A robot's wrist carries a drive sideways from one short shaft to another through an idler. The same gear sits on both shafts. Distances are from the outer face of the bearing behind it.

- Idler: module 2, 29 teeth, 20°, 57 from each shaft; its teeth lie from 2 to 18.
- Shaft: 14.02 diameter to 17.5, with a 5 mm key; a washer and end screw clamp the stack.
- The gear backs the bearing's inner ring and must miss the outer ring, which begins at 24.4 diameter.
- Bearing and shaft sit in a cartridge that is pressed into its casting with the gear already on. The press must bear on the cartridge's end face (28 to 54 diameter), not through the balls. Threads for an M4 puller lie there on a 37 circle.
- Torque: 26 N m peak, both ways, in grease.
- Need: 400 a year.

At 57 centres an idler of 29 teeth leaves 28 for this gear, with a tip diameter of 60. The ratio between the two shafts is then 1:1.

The gear hides the face that the press must reach. Four 6 mm holes on a 37 circle let ram pins through to the cartridge's end, and the same holes pass the puller's M4 screws when the gear is turned over the threads. They leave 4 mm of rim under the tooth roots.

The teeth are 16 wide, as the idler's. At peak they carry 26 / 0.028 = 930 N. 16MnCr5 is turned, drilled, broached for the key, hobbed and case hardened, and the bore is ground.

A collar of 22 × 2 on the back touches only the bearing's inner ring. The bore is 14, so the gear is pressed on as well as keyed. It is 18 long against 17.5 of shaft, so the washer clamps the gear and not the shaft's end.

CAD program (FreeCAD, mm):

```python
"""Transfer gear. z runs outward along the shaft, and the outer face of the bearing behind the gear is z = 73."""

import math
import FreeCAD as App
import Part
from FreeCAD import Vector


def polar(radius, angle):
    return radius * math.cos(math.radians(angle)), radius * math.sin(math.radians(angle))


def bolt_circle(d, count, first=0.5):
    return [polar(d / 2, 360 * (k + first) / count) for k in range(count)]


LEAD_IN = 0.5
BACKLASH = 0.06
KEY_WIDTH, KEY_IN_HUB = 5, 2.3  # DIN 6885
GEAR_BORE = 14
RAM_CIRCLE, RAM_D = 37, 6
HUB_D, HUB_START = 22, 73
MODULE, COUNT, SPAN = 2, 28, (75, 91)
TIP_D = MODULE * (COUNT + 2)


def tooth_gap(module, count, backlash):
    """One gap between involute teeth of 20 degrees, about +x."""
    pitch_r, pressure = module * count / 2, math.radians(20)
    base_r, root_r, top_r = pitch_r * math.cos(pressure), pitch_r - 1.25 * module, pitch_r + 1.2 * module
    low_r = max(base_r, root_r)
    flank = []
    for r in (low_r + (top_r - low_r) * k / 4 for k in range(5)):
        roll = math.acos(min(1, base_r / r))
        half = (math.pi * module / 2 + backlash) / (2 * pitch_r) + math.tan(roll) - roll - math.tan(pressure) + pressure
        flank.append((r, math.degrees(half)))
    if root_r < base_r - 0.01:
        flank = [(root_r, flank[0][1])] + flank
    return [polar(r, -half) for r, half in flank[::-1]] + [polar(r, half) for r, half in flank]


def hob(blank):
    """Spur teeth, one of them on +x."""
    gap = [Vector(x, y, SPAN[0]) for x, y in tooth_gap(MODULE, COUNT, BACKLASH)]
    flanks = []
    for k in range(COUNT):
        turn = App.Rotation(Vector(0, 0, 1), 360 * (k + 0.5) / COUNT)
        flanks += [turn.multVec(p) for p in gap]
    width = SPAN[1] - SPAN[0]
    teeth = Part.Face(Part.makePolygon(flanks + flanks[:1])).extrude(Vector(0, 0, width))
    return blank.cut(Part.makeCylinder(TIP_D, width, Vector(0, 0, SPAN[0])).cut(teeth))


# The corners (radius, z) of the turned steps, with a lead-in on each edge that stands out, but none in the bore
corners = [
    (GEAR_BORE / 2, HUB_START),
    (HUB_D / 2 - LEAD_IN, HUB_START),
    (HUB_D / 2, HUB_START + LEAD_IN),
    (HUB_D / 2, SPAN[0]),
    (TIP_D / 2 - LEAD_IN, SPAN[0]),
    (TIP_D / 2, SPAN[0] + LEAD_IN),
    (TIP_D / 2, SPAN[1] - LEAD_IN),
    (TIP_D / 2 - LEAD_IN, SPAN[1]),
    (GEAR_BORE / 2, SPAN[1]),
]
profile = Part.Face(Part.makePolygon([Vector(r, 0, z) for r, z in corners + corners[:1]]))
# The seam lies in a tooth gap and in the keyway
profile = profile.rotated(Vector(0, 0, 0), Vector(0, 0, 1), 180 / COUNT)
wheel = hob(profile.revolve(Vector(0, 0, 0), Vector(0, 0, 1), 360))

keyway = Part.makeBox(GEAR_BORE / 2 + KEY_IN_HUB, KEY_WIDTH, SPAN[1] - HUB_START, Vector(0, -KEY_WIDTH / 2, HUB_START))
wheel = wheel.cut(keyway)

# ram pins
for x, y in bolt_circle(RAM_CIRCLE, 4):
    wheel = wheel.cut(Part.makeCylinder(RAM_D / 2, SPAN[1] - SPAN[0], Vector(x, y, SPAN[0])))

result = wheel
Part.show(result)
```
